Once per turn, a rotating hollow shaft has to interrupt a slotted optical switch so that the machine knows its zero angle. Design the piece that does this.

The datum is the rear end face of the Ø7.98 shaft; a 0.3 mm chamfer leaves this face Ø7.38. On it stands a D-shaped spigot, Ø6.4 and 0.25 mm high, with its flat 2.9 mm from the axis; the signal should be centred on that flat. An air fitting with an M5 stud screws into the shaft here at 1 N·m. Its Ø7.8 gasket presses on whatever lies between.

The light beam runs parallel to the axis, 8.5 mm from it. The fork around it leaves room out to a radius of 12 mm. Speed is up to 800 rpm. The angle mustn't shift while the fitting is tightened, and the clamping must not rest on the spigot. 5,000 a year.

A flat blank does the whole job, so the flag is stamped from stainless spring steel 301 and tumbled to take off the burrs.

It is 0.3 mm thick. The spigot is 0.25 mm high, so the gasket clamps the flag and not the spigot.

A D-shaped hole fits the spigot with 0.05 mm all round. While the stud is tightened, the flat stops the flag from turning with it. The loose fit allows up to about 5° either way, which clamping then freezes; homing repeats from there.

Round the hole is a Ø8 disc, matched to the shaft's diameter. One arm, 3.5 mm wide, points the same way as the flat and reaches a radius of 10 mm. It passes the beam by 1.5 mm, stays 1.9 mm inside the free radius at its corners, and covers the beam for about 24° of each turn. The arm's outer corners are rounded to 0.3 mm.

The model, in build123d:

```python
"""Homing flag."""

from build123d import *

SHAFT_D = 8
KEY_D = 6.4
KEY_FLAT = 2.9
KEY_PLAY = 0.05
FLAG_T = 0.3
FLAG_W = 3.5
FLAG_REACH = 10
FLAG_R = 0.3


def key_outline(play=0):
    """The D that clocks the flag, with its flat on +x."""
    with BuildSketch() as outline:
        Circle(KEY_D / 2 + play)
        with Locations((KEY_FLAT + play, 0)):
            Rectangle(KEY_D, KEY_D, align=(Align.MIN, Align.CENTER), mode=Mode.SUBTRACT)
    return outline.sketch


def flag_outline():
    with BuildSketch() as outline:
        Circle(SHAFT_D / 2)
        Rectangle(FLAG_REACH, FLAG_W, align=(Align.MIN, Align.CENTER))
        fillet(outline.vertices().filter_by(lambda corner: corner.X > 0), FLAG_R)
    return outline.sketch


with BuildPart() as flag:
    extrude(flag_outline(), amount=FLAG_T)
    extrude(key_outline(KEY_PLAY), amount=FLAG_T, mode=Mode.SUBTRACT)

result = flag.part
```
